- One blower serves two suction lines, a dry and a wet one. This part covers the port of the line that rests.
- Both ports are 33 mm holes in a flat steel deck, above a duct whose floor lies 23.6 mm lower.
- A servo shaft stands on the duct's floor, 61.8 mm from each port's centre; the ports lie 106° apart about it. Shaft: 6 mm, 5.5 mm over its flat, ending 11 mm below the deck, tapped M3. A collar round it, 13 mm across, rises 1.2 mm from the floor.
- Under each port two ramped posts rise to 3.8 mm below the deck, 16 mm from the port's centre. At the dry port they stand opposite each other. At the wet port one stands toward the shaft and the other abreast of the centre, and the line between them passes 9.2 mm from the centre, on the shaft's side.
- At 15 kPa, air pushes the part away from the deck with 13 to 19 N.
- It moves only while the blower rests; servo 1 N m.
- A small leak is allowed. Damp, dusty air. 3,000 a year.

The air pushes the cover away from its port, so the posts should carry it and not the servo's shaft. I make a disc on a thin arm, moulded in ABS. The arm is 15 mm wide and only 2.2 mm thick. A fraction of a newton bends it the 0.3 mm until the disc lies on the posts. At the dry port they take the rest. At the wet port the load acts 9.2 mm beyond them, and its 120 to 175 N mm tip the disc by 2 to 3° before the arm holds it. The far edge then hangs 1 to 1.5 mm lower, and the gap round the hole grows from 62 to about 100 mm². So the wet port leaks more, and it is the one to measure on the first parts.

The disc is 40 mm across and overlaps the hole by 3.5 mm all round. It is 3.2 mm thick, which leaves 0.3 mm to the deck above and to the posts below, so it swings freely. Its lower edge is ramped by 1.2 mm and the posts are ramped too, so a disc that sags still rides up onto them. The arm lies 1 mm lower than the disc's face, so only the disc comes near the deck.

A boss slides onto the D shaft, and an M3 screw from above holds it. All shapes draw along the shaft.

The part in build123d (millimetres):

```python
"""Shutter. A disc on a springy arm, which swings under the deck from the dry port to the wet one while the blower rests. Only the disc comes near the deck.
The origin lies on the shaft's axis, 26 below the deck's underside and 2.4 below the duct's floor; z points up, and the arm runs along x."""

import math
from build123d import *

SHEET = 1.9
DECK_Z = 312
TUB_WALL = 2.4
AIR_X = -85
BIN_OUT_Y = -77
WASTE_OUT_Y = 22
PLENUM_SIZE = (100, 190, 24, 16)
SHUTTER_X = -122
SHUTTER_D = 40
SHUTTER_T = 3.2
SHUTTER_GAP = 0.3
SERVO_SHAFT_L = 15
SHUTTER_RAMP = (2, 1.2)
SHUTTER_RELIEF = 1
SHUTTER_SEAT = 2.5
SHAFT_COLLAR = (13, 1.2)
GASKET_GAP = 2
HERE = Location()


def tan(angle):
    return math.tan(math.radians(angle))


def rod(place, d, z0, z1, draft=0):
    """A round bar along a place's z axis, d across at z0, which narrows by draft toward z1."""
    start = Plane(place * Location((0, 0, z0), (0 if z1 > z0 else 180, 0, 0)))
    length = abs(z1 - z0)
    return Solid.make_cone(d / 2, d / 2 - length * tan(draft), length, start) if draft else Solid.make_cylinder(d / 2, length, start)


def outline(points):
    """A face through (x, y) corners; a third number rounds that corner."""
    face = Face(Wire.make_polygon([p[:2] for p in points]))
    for x, y, r in (p for p in points if len(p) == 3):
        face = face.fillet_2d(r, [face.vertices().sort_by_distance((x, y, 0))[0]])
    return face


def turned(points, place=HERE):
    """A solid of revolution about a place's z axis, from (radius, z) corners."""
    return place * Solid.revolve(Plane.XZ * outline(points), 360, Axis.Z)


DECK_UNDER = DECK_Z - SHEET
DRY_OUT = (AIR_X, BIN_OUT_Y)
PLENUM_FLOOR = DECK_UNDER - GASKET_GAP - PLENUM_SIZE[2]
SERVO = Location((SHUTTER_X, (BIN_OUT_Y + WASTE_OUT_Y) / 2, PLENUM_FLOOR), (0, 0, -90))
SHUTTER_REACH = math.dist(tuple(SERVO.position)[:2], DRY_OUT)

top, foot, seat_z = DECK_UNDER - PLENUM_FLOOR - SHUTTER_GAP, TUB_WALL + SHAFT_COLLAR[1] + 0.6, SERVO_SHAFT_L + SHUTTER_SEAT
r, (run, rise), arm, sole = SHUTTER_D / 2, SHUTTER_RAMP, top - SHUTTER_RELIEF, top - SHUTTER_T
with BuildPart() as shutter:
    with BuildSketch(Plane.XY.offset(arm)):
        with Locations((SHUTTER_REACH / 2, 0)):
            SlotCenterToCenter(SHUTTER_REACH, 15)
    extrude(amount=sole - arm)
    add(turned([(0, sole), (r - run, sole), (r, sole + rise), (r, arm), (r - SHUTTER_RELIEF, top), (0, top)], Pos(SHUTTER_REACH, 0)))
    add(rod(HERE, 11.6, sole, foot, 1))
    with BuildSketch(Plane.XY.offset(SERVO_SHAFT_L)):  # slides onto a 6 mm D shaft, 5.5 over the flat
        Circle(3.02)
        with Locations((0, 4.52)):
            Rectangle(8, 4, mode=Mode.SUBTRACT)
    extrude(amount=foot - SERVO_SHAFT_L, taper=-0.55, mode=Mode.SUBTRACT)
    add([rod(HERE, 6.4, seat_z, arm, -1), rod(HERE, 3.4, SERVO_SHAFT_L, seat_z)], mode=Mode.SUBTRACT)

result = shutter.part
```
